The toy has a single button, on a small rear panel that a raised bezel surrounds. I'd like you to design the piece that the finger pushes.

Measure from the panel's inner face. The panel is 1.6 mm thick, with a 5.2 mm hole, and the bezel stands 2 mm above its outer face. Inside, on the hole's axis, the plunger of a tact switch ends 2.9 mm from the datum. It is 2 mm across, moves 0.25 mm and needs 1.6 N; its dome is the only return spring. A light pipe's side comes within 3.8 mm of the axis. The piece is dropped in from inside before the switch's board is fitted, and must never fall out or hold the switch down, whatever the tolerances. Keys in a bag shouldn't press it. One per toy, 50,000 a year.

Never falling out calls for a flange behind the panel. It is 6.4 mm across and 1 mm thick, too big for the 5.2 mm hole and still 0.6 mm from the light pipe. The whole piece is turned-looking, so it can go in at any angle, and it moulds in ABS in a plain two-part tool, parted at the flange.

The head is 4.8 mm across, with 0.2 mm of play all round. It stands 1.5 mm proud of the panel, half a millimetre below the bezel, so a flat key bridges over it while a fingertip still reaches it. Its edge is rounded by 0.8 mm.

A 2.6 mm stem covers the plunger and ends 2.6 mm from the datum. That leaves 0.3 mm of free stroke, which absorbs the tolerances of panel, board and switch. A full press is 0.55 mm.

CAD program (OpenSCAD, mm):

```openscad
// Button cap.

$fn = 96;

PANEL_Y = 27.5;
PANEL_T = 1.6;
USB_L = 7.5;
PORT_Y = PANEL_Y - USB_L;
SWITCH_TOP = 3;
BUTTON_D = 4.8;
BUTTON_FLANGE_D = 6.4;
BUTTON_FLANGE = 1;
BUTTON_PROUD = 1.5;
BUTTON_STEM_D = 2.6;
BUTTON_GAP = 0.3;  // free stroke, so that no sum of tolerances holds the switch down

BUTTON_TAPER = 0.05;
BUTTON_FILLET = 0.8;

height = PANEL_T + BUTTON_PROUD;
stem = PANEL_Y - PANEL_T - PORT_Y - SWITCH_TOP - BUTTON_GAP;

// The top fillet is tangent to the tapered side and to the flat top
draft = atan(BUTTON_TAPER / height);
fillet_z = height - BUTTON_FILLET;
fillet_x = BUTTON_D / 2 - fillet_z * tan(draft) - BUTTON_FILLET / cos(draft);
steps = $fn / 4;

module cap() {
    rotate_extrude()
        polygon(concat(
            [
                [0, -stem],
                [BUTTON_STEM_D / 2, -stem],
                [BUTTON_STEM_D / 2, -BUTTON_FLANGE],
                [BUTTON_FLANGE_D / 2, -BUTTON_FLANGE],
                [BUTTON_FLANGE_D / 2, 0],
                [BUTTON_D / 2, 0]
            ],
            [
                for (i = [0 : steps])
                    let (a = draft + (90 - draft) * i / steps)
                        [fillet_x + BUTTON_FILLET * cos(a), fillet_z + BUTTON_FILLET * sin(a)]
            ],
            [[0, height]]
        ));
}

cap();
```
